Each side of the forearm has a belt bay that must be shut against dust and oil mist. One cover should fit both sides: 600 a year.

Measure from the bay's mouth, on the wrist axis. The bay is an oblong with 47 mm end radii, 368 mm between their centres, the front one on the wrist axis. It is 12 mm deep, inside a rim 5 mm wide. Eight M4 threads pass through the rim 4 mm below its mouth: four above and four below, at 40, 145, 250 and 355 mm from the wrist axis.

Inside, a pulley on the wrist axis and another up to 318 mm behind it, both 42 mm across, stand 16 mm out of the mouth. Round the wrist axis a 93 mm flange comes within 2 mm of the mouth, and a 74.5 mm cap on it stands 2 mm out. Under the other pulley a motor plate, 90 mm high, lies on the bay's floor, with its face 7 mm below the mouth; its screw heads come within 3 mm of the mouth, and reach 41 mm above and below the bay's middle. A foam gasket, 1.5 mm thick, lies on the rim and should be squeezed to 1 mm.

The pulleys stand proud of the bay, so the cover is a shallow dome, 20 mm high with a 3.5 mm wall. With the gasket squeezed to 1 mm, the inside clears the pulleys' ends by 1.5 mm.

It is sand-cast in A356: light, because it rides at the far end of the arm, and able to form dome and lip in one piece. The lip is milled to fit the bay with 0.1 mm of play.

That lip is 7.5 mm deep, so that the eight set screws can reach it. It can't be much deeper: it ends 0.5 mm short of the motor plate. Round the wrist axis it would strike the 93 mm flange, so from 30 mm behind the axis forward only a 2 mm ring is left, which clears the flange by 1 mm.

The screws have cone points. Their countersinks, drilled in a jig, lie 0.3 mm nearer to the cover's face than the threads, so the cones draw it onto the foam. The shape is symmetrical top to bottom, so it serves both sides.

The part in build123d (millimetres):

```python
"""Oval cover. The wrist axis is at x = 765; z = 0 is the face that lies on the foam, 1 mm out of the bay's mouth, and z points out of the bay."""

import math
from functools import cache
from typing import NamedTuple
from build123d import *

WRIST_X = 765
DRAFT = 1
LIP_PLAY = 0.1
CONE_SEATS, CONE_DRAW = {4: (3.6, 1.6), 6: (5.4, 2.5)}, 0.3  # in a lip, for each size of set screw: countersink and drill; their offset
FORE_REAR = 397
FORE_R = 52
FORE_HALF = 68
BAY_R = 47
OVAL_HEIGHT, OVAL_RIM, OVAL_CROWN_R, OVAL_WALL, OVAL_GASKET, OVAL_LIP_END = 20, 7, 26, 3.5, 1, 735
PITCH = {3: 0.5, 4: 0.7, 5: 0.8, 6: 1, 8: 1.25, 10: 1.5, 12: 1.75, 16: 2}
DRILL_POINT, JIG_POINT = 140, 118
FRONT = (1, 0, 0)
FAR = (0, 1, 0)
UP = (0, 0, 1)
DOWN = (0, 0, -1)
ORIGIN = (0, 0, 0)


def plan(z):
    return Plane.XY.offset(z)


def side(y):
    """Sketch plane across y: x and z, looking from the near side."""
    return Plane.XZ.offset(-y)


def end(x):
    """Sketch plane across x: y and z."""
    return Plane.YZ.offset(x)


def facing(at, way):
    """The plane through a point whose normal is way."""
    across = Vector(FAR if abs(way[0]) > 0.99 else FRONT)
    return Plane(at, across - Vector(way) * across.dot(Vector(way)), way)


def polar(r, angle, about=(0, 0)):
    return about[0] + r * math.cos(math.radians(angle)), about[1] + r * math.sin(math.radians(angle))


def outline(points, inset=0):
    """A polygon through (u, v) or (u, v, corner radius), drawn smaller by inset."""
    with BuildSketch() as sketch:
        Polygon(*[p[:2] for p in points], align=None)
        if inset:
            offset(amount=-inset, kind=Kind.INTERSECTION)
        for u, v, *radius in points:
            if radius:
                fillet(sketch.vertices().sort_by_distance((u, v, 0))[0], max(radius[0] - inset, min(radius[0], 3)))
    return sketch.sketch


def oblong(u0, u1, v0, v1, radius=0):
    return outline([(u, v, radius) if radius else (u, v) for u, v in ((u0, v0), (u1, v0), (u1, v1), (u0, v1))])


def wrapped(circles, inset=0):
    """The outline that a band takes anticlockwise round circles (u, v, r); it passes inside those of negative radius."""
    circles = [(Vector(u, v), r - inset if r else 0) for u, v, r in circles]
    runs = []
    for (a, ra), (b, rb) in zip(circles, circles[1:] + circles[:1]):
        way = (b - a).normalized().rotate(Axis.Z, math.degrees(math.asin((ra - rb) / (b - a).length)))
        out = Vector(way.Y, -way.X)
        runs.append((a + out * ra, b + out * rb, way))
    with BuildSketch() as sketch:
        with BuildLine():
            for (start, stop, way), (onward, _, _) in zip(runs, runs[1:] + runs[:1]):
                Line(start, stop)
                if (onward - stop).length > 1e-6:
                    TangentArc(stop, onward, tangent=way)
        make_face()
    return sketch.sketch


def oval(u0, u1, radius, v=0):
    return wrapped([(u0, v, radius), (u1, v, radius)])


def prism(sketch, plane, height, draft=0, edge=0):
    """A sketch extruded from a plane (against its normal if height is negative), with draft and a rounded far edge."""
    with BuildPart() as lump:
        extrude([f if f.normal_at().Z > 0 else -f for f in sketch.faces()], abs(height), taper=draft)
        if edge:
            fillet(lump.faces().sort_by(Axis.Z)[-1].edges(), edge)
    return plane * (lump.part if height > 0 else lump.part.mirror(Plane.XY))


def pad(sketch, plane, height, draft=0, edge=0, mode=Mode.ADD):
    return add(prism(sketch, plane, height, draft, edge), mode=mode)


def recess(sketch, plane, height, draft=0, edge=0):
    return pad(sketch, plane, height, draft, edge, Mode.SUBTRACT)


@cache
def revolved(profile):
    with BuildPart() as lump:
        with BuildSketch(Plane.XZ):
            add(outline(profile))
        revolve(axis=Axis.Z)
    return lump.part


class Holes(NamedTuple):
    """Like holes. kind: drill, ream or tap; head: a counterbore (d, depth) or a countersink (d,); over: metal above the mouth;
    jig: made with a twist drill in a jig."""
    name: str
    at: list
    way: tuple
    kind: str
    d: float
    depth: float
    through: bool = False
    head: tuple = ()
    over: float = 0
    jig: bool = False

    @property
    def worked(self):
        """How deep the last tool cuts at its full diameter."""
        return self.depth + self.through * (2 * PITCH[self.d] + 0.2 if self.kind == "tap" else 1)

    @property
    def drilled(self):
        """Diameter and full depth of the drilled hole."""
        if self.kind == "tap":
            return round(self.d - PITCH[self.d], 1), self.worked + 2 * PITCH[self.d]
        return (round(self.d - 0.3, 1), self.worked + (not self.jig)) if self.kind == "ream" else (self.d, self.worked)

    def cuts(self):
        (d, depth), top = self.drilled, self.over + 1
        mouth = [(self.d / 2, top)]
        if self.head:
            r, sunk = self.head[0] / 2, self.head[1:]
            mouth = [(r, top), (r, -sunk[0]), (self.d / 2, -sunk[0])] if sunk else [(r, top), (r, 0), (self.d / 2, self.d / 2 - r)]
        shank = [(self.d / 2, -self.worked)] * (d < self.d) + [(d / 2, -self.worked)] * (depth > self.worked)
        point = depth + d / 2 / math.tan(math.radians((JIG_POINT if self.jig else DRILL_POINT) / 2))
        tool = revolved(((0, top), *mouth, *shank, (d / 2, -depth), (0, -point)))
        return [facing(p, self.way) * tool for p in self.at]

    def threads(self):
        return [{"male": False, "d": self.d, "pitch": PITCH[self.d], "from": list(p), "to": list(Vector(p) - Vector(self.way) * self.depth)} for p in self.at]


def tapped(name, at, way, size, depth, **more):
    return Holes(name, at, way, "tap", size, depth, **more)


def machine(*features):
    """Cuts the features, holes last; the cone seats are holes."""
    for drilled in (False, True):
        if cuts := [cut for feature in features if isinstance(feature, Holes) == drilled for cut in feature.cuts()]:
            add(cuts, mode=Mode.SUBTRACT)


def cone_seats(threads, face):
    """The countersinks in the lip of a cover that lies on face. They stand nearer to it than the set screws, whose cones so draw the cover down."""
    seats = []
    for holes in threads:
        (mouth, d), way = CONE_SEATS[holes.d], face.to_local_coords(face.origin + Vector(holes.way))
        on_lip = [face.to_local_coords(Vector(at)) - way * (holes.depth + LIP_PLAY) + Vector(UP) * CONE_DRAW for at in holes.at]
        seats.append(Holes("cone seats", [tuple(at) for at in on_lip], tuple(way), "drill", d, holes.d / 2, head=(mouth,), jig=True))
    return seats


class Cover(NamedTuple):
    """A cast cover: its joint face is z = 0, its lip lies below."""
    face: Sketch
    height: float
    draft: float
    edge: float
    lip: Sketch
    lip_depth: float
    hollow: Sketch
    seats: list


OVAL_SCREWS_X = (410, 515, 620, 725)
OVAL_THREADS = {way: tapped("oval covers", [(x, k * (FORE_HALF - 4), way[2] * FORE_R) for x in OVAL_SCREWS_X for k in (-1, 1)], way, 4, FORE_R - BAY_R, through=True)
                for way in (UP, DOWN)}
OVAL_RING, OVAL_RING_DEPTH = oval(FORE_REAR, WRIST_X, BAY_R - LIP_PLAY), 2


def oval_lip():
    """The ring that locates the cover is deep, except over the flange round the wrist axis."""
    with BuildSketch() as lip:
        add(OVAL_RING)
        add(oblong(0, OVAL_LIP_END, -FORE_R, FORE_R), mode=Mode.INTERSECT)
    return lip.sketch


OVAL_PANEL = Cover(oval(FORE_REAR, WRIST_X, FORE_R), OVAL_WALL + 0.5, 3, 1, oval_lip(), 7.5, oval(FORE_REAR, WRIST_X, FORE_R - OVAL_RIM - OVAL_WALL + 0.5),
                   cone_seats([holes._replace(at=[at for at in holes.at if at[1] < 0]) for holes in OVAL_THREADS.values()], side(-FORE_HALF - OVAL_GASKET)))


def oval_dome(inset):
    """The raised part of the oval cover: a flat crown on a rounded shoulder."""
    foot, crown, base, top = FORE_R - OVAL_RIM - inset, OVAL_CROWN_R - inset / 3, OVAL_PANEL.height - inset / 2, OVAL_HEIGHT - inset
    with BuildSketch(end(0)) as half:
        with BuildLine():
            Polyline((crown, top), (0, top), (0, 1), (foot, 1), (foot, base))
            SagittaArc((foot, base), (crown, top), -1.8)
        make_face()
    with BuildPart() as dome:
        for x, turned in ((FORE_REAR, 0), (WRIST_X, 180)):
            section = (Pos(x, 0, 0) * Rot(0, 0, turned) * half.sketch).face()
            revolve(section, Axis((x, 0, 0), UP), 180)
            extrude(section, WRIST_X - FORE_REAR, dir=polar(1, turned))
    return dome.part


@cache
def oval_cover_body():
    with BuildPart() as part:
        pad(OVAL_PANEL.face, plan(0), OVAL_PANEL.height, OVAL_PANEL.draft, OVAL_PANEL.edge)
        add(oval_dome(0))
        pad(OVAL_PANEL.lip, plan(0), -OVAL_PANEL.lip_depth)
        pad(OVAL_RING, plan(0), -OVAL_RING_DEPTH)
        add(oval_dome(OVAL_WALL), mode=Mode.SUBTRACT)
        recess(OVAL_PANEL.hollow, plan(-OVAL_PANEL.lip_depth), OVAL_PANEL.lip_depth + 1, 2 * DRAFT)
    return part.part


def point(place, at=ORIGIN):
    return list((place * Pos(*at)).position)


body = oval_cover_body()
cover = OVAL_PANEL

with BuildPart() as part:
    add(body)
    machine(*cover.seats)

result = part.part
```
